Design the chest cover of a waiter figure. It is seen from close by, carries no trays, and takes only its own weight and the push of a hand. Yearly need: 200.

Heights run from the waist, along the body's axis; depths run from a flat side-to-side seam where a back cover joins.

- Neck: a 77 mm aluminium cup, mouth at 322, to which the cover is bonded.
- Shoulders: an arm cap stands at 137.2 mm each side of the middle, centred at 224. Steel stubs 25.4 mm square pass through to the arms there.
- Below the waist the figure's skirt continues. The chest cover must hide the middle of the skirt's upper edge and a loudspeaker port of 46 mm, centred 54 below the waist, and let the sound out.
- Strips 24 mm wide back the seam inside.

We have no budget for steel moulds.

An open half shell with its seam in one plane comes straight off a tool, so I vacuum-form it from ABS with a 3 mm wall. The sides have 1.5 degrees of draft toward the seam. One simple tool serves 200 a year.

The chest would be 143 mm to each side at the shoulders. Trimming it flat at 136 opens an armhole there for the stub, and leaves 1.2 mm to the arm's cap. The top edge ends at 321.8, just under the cup's mouth. The seam edge stops 0.08 mm short of the middle, which is its half of the glue line.

At the sides the cover ends at the waist. In the middle a rounded bib runs down to about 93 mm below it, over the skirt's edge and the port. There I drill 37 holes of 2.5 mm: one in the centre and three rings at a pitch of 7.5. They span 47.5 mm, just over the port's width, and are too small for a finger.

CAD program (FreeCAD, mm):

```python
"""Torso front."""

import math
import FreeCAD as App
import Part
from FreeCAD import Vector

WALL = 3
BOND = 0.2
SEAM = 0.08
DRAFT = 1.5
TORSO_FRONT = [(-110, 119, 107, 2.05, 50, 0), (-75, 109, 101, 2.05, 50, 0), (-35, 102, 98, 2.05, 50, 0), (0, 99, 98, 2.05, 50, 0), (30, 101, 97, 2.1, 54, 1), (70, 109, 99, 2.2, 62, 4),
               (120, 120, 104, 2.3, 76, 9), (165, 130, 111, 2.4, 90, 10), (195, 139, 111, 2.4, 98, 8), (225, 143, 98, 2.4, 102, 3), (250, 140, 81, 2.4, 100, 0), (266, 130, 69, 2.3, 90, 0),
               (282, 99, 57, 2.1, 70, 0), (297, 62, 47, 2, 40, 0), (309, 44, 43, 2, 30, 0), (322, 42, 42, 2, 30, 0), (340, 42, 42, 2, 30, 0)]
CREASE_W = 20
SHOULDER_X = 136
NECK_H = 322
BIB = [(125, 0), (94, 0, 12), (62, -66, 90), (0, -102, 58)]  # half outline (x, height, radius)
GRILLE_H, GRILLE_HOLE, GRILLE_PITCH, GRILLE_RINGS = -54, 2.5, 7.5, 3


def rounded(corners):
    """A face in the XZ plane with these corners (x, height) or (x, height, radius)."""
    points, arcs, ends = [Vector(c[0], 0, c[1]) for c in corners], [], []
    for k, corner in enumerate(corners):
        here, radius = points[k], corner[2] if len(corner) > 2 else 0
        back, on = (points[k - 1] - here).normalize(), (points[(k + 1) % len(points)] - here).normalize()
        half = back.getAngle(on) / 2
        ends.append((here + back * (radius / math.tan(half)), here + on * (radius / math.tan(half))))
        middle = here + (back + on).normalize() * (radius * (1 / math.sin(half) - 1))
        arcs.append(Part.Arc(ends[-1][0], middle, ends[-1][1]).toShape() if radius else None)
    edges = []
    for k, arc in enumerate(arcs):
        edges.append(Part.LineSegment(ends[k - 1][1], ends[k][0]).toShape())
        if arc:
            edges.append(arc)
    return Part.Face(Part.Wire(edges))


def both_sides(half):
    """The corners of an outline that is symmetric about x = 0, from those of its right half."""
    return list(half) + [(-c[0], *c[1:]) for c in reversed(half) if c[0]]


def even(rows, count):
    """So many rows at even steps, on curves that pass through the given ones and never overshoot them."""
    steps = [math.dist(a[:4], b[:4]) ** 0.8 for a, b in zip(rows, rows[1:])]
    rates = [[(v - u) / h for u, v in zip(a, b)] for a, b, h in zip(rows, rows[1:], steps)]
    slopes = [rates[0], *([2 * p * q / (p + q) if p * q > 0 else 0 for p, q in zip(a, b)] for a, b in zip(rates, rates[1:])), rates[-1]]
    out = []
    for i in range(count):
        s, k = i * sum(steps) / (count - 1), 0
        while k < len(steps) - 1 and s > steps[k]:
            s, k = s - steps[k], k + 1
        t, h = s / steps[k], steps[k]
        out.append([(1 + 2 * t) * (1 - t) ** 2 * a + t * (1 - t) ** 2 * h * p + t * t * (3 - 2 * t) * b + t * t * (t - 1) * h * q for a, b, p, q in zip(rows[k], rows[k + 1], slopes[k], slopes[k + 1])])
    return out


def arch(half, depth, n, count, draft=0.0):
    """Points (across, deep) of half a section, from side to side."""
    points = []
    for k in range(count):
        c, s = math.cos(math.pi * k / (count - 1)), abs(math.sin(math.pi * k / (count - 1)))
        reach = (abs(c) ** n + s ** n) ** (-1 / n)
        points.append(((half - depth * s * reach * math.tan(math.radians(draft))) * c * reach, depth * s * reach))
    return points


def sunk(sections, under):
    """The sections' points so far below the skin; the first and the last section stay flat."""
    out, last = [], len(sections) - 1
    for i, points in enumerate(sections):
        count, middle, moved = len(points), sum(points, Vector()) / len(points), []
        for k, point in enumerate(points):
            round_about = points[min(k + 1, count - 1)] - points[max(k - 1, 0)]
            normal = (sections[min(i + 1, last)][k] - sections[max(i - 1, 0)][k]).cross(round_about).normalize()
            moved.append(point - normal * (math.copysign(1, normal.dot(point - middle)) * under))
        if i in (0, last):
            square, centre = (points[0] - middle).cross(points[count // 4] - middle).normalize(), sum(moved, Vector()) / count
            moved = [p - square * (p - centre).dot(square) for p in moved]
        out.append(moved)
    return out


def slope(points, k):
    """How far a curve through the points advances for each of them, at the first, the last or one well between."""
    if k == 0:
        return (points[1] * 18 - points[0] * 11 - points[2] * 9 + points[3] * 2) / 6
    if k == len(points) - 1:
        return slope(points[::-1], 0) * -1
    return ((points[k + 1] - points[k - 1]) * 8 - points[k + 2] + points[k - 2]) / 12


def spline(points, first, last):
    """The cubic curve through the points, one unit of parameter apart, with these derivatives at its ends."""
    end = len(points) - 1
    # each inner pole is a - b * the next pole
    terms = [(points[0] + first / 3, 0.0)]
    for k in range(1, end):
        before, after = 3 if k == 1 else 2, 3 if k == end - 1 else 2
        own = 12 - before - after
        a, b = terms[-1]
        pivot = own - before * b
        terms.append(((points[k] * 12 - a * before) / pivot, after / pivot))
    poles = [points[-1], points[-1] - last / 3]
    for a, b in reversed(terms):
        poles.append(a - poles[-1] * b)
    poles.append(points[0])
    curve = Part.BSplineCurve()
    curve.buildFromPolesMultsKnots(poles[::-1], [4] + [1] * (end - 1) + [4], [float(k) for k in range(end + 1)], False, 3)
    return curve.toShape()


def half_body(arches, pull, under=0.0, past=0.0):
    """The solid through these arches, which rise along pull from the seam. past: how far it reaches beyond the seam."""
    wires = []
    for points in sunk(arches, under):
        for k in (0, -1):
            points[k] = points[k] - pull * ((points[k] - arches[0][0]).dot(pull) + past)
        middle = len(points) // 2
        quarters = [spline(points[k:k + middle + 1], slope(points, k), slope(points, k + middle)) for k in (0, middle)]
        wires.append(Part.Wire([*quarters, Part.LineSegment(points[-1], points[0]).toShape()]))
    return Part.makeLoft(wires, True, False, False, 8)


BACK = Vector(0, 1, 0)


def torso_arches():
    """The sections of the chest."""
    return [[Vector(x, -(y + crease * math.exp(-((abs(x) - at) / CREASE_W) ** 2) * min(2 * y / depth, 1)), h) for x, y in arch(half, depth, n, 29, DRAFT)]
            for h, half, depth, n, at, crease in even(TORSO_FRONT, 46)]


def torso_half(low):
    arches = torso_arches()
    shell = half_body(arches, BACK * -1).cut(half_body(arches, BACK * -1, WALL, 1))
    return shell.common(Part.makeBox(2 * SHOULDER_X, 200, NECK_H - BOND - low, Vector(-SHOULDER_X, -200 - SEAM, low)))


def bib_cut():
    return rounded(both_sides([(BIB[0][0], -140), *BIB]))


def grille():
    """The loudspeaker's holes (x, height): one in the middle, and rings round it."""
    return [(0, GRILLE_H)] + [(ring * GRILLE_PITCH * math.cos(a := 2 * math.pi * k / (6 * ring)), GRILLE_H + ring * GRILLE_PITCH * math.sin(a)) for ring in range(1, GRILLE_RINGS + 1) for k in range(6 * ring)]


front = torso_half(BIB[-1][1] + 4)
front = front.cut(bib_cut().translated(BACK * 300).extrude(BACK * -600))
holes = [Part.makeCylinder(GRILLE_HOLE / 2, 300, Vector(x, 0, h), BACK * -1) for x, h in grille()]

result = front.cut(holes)
Part.show(result)
```
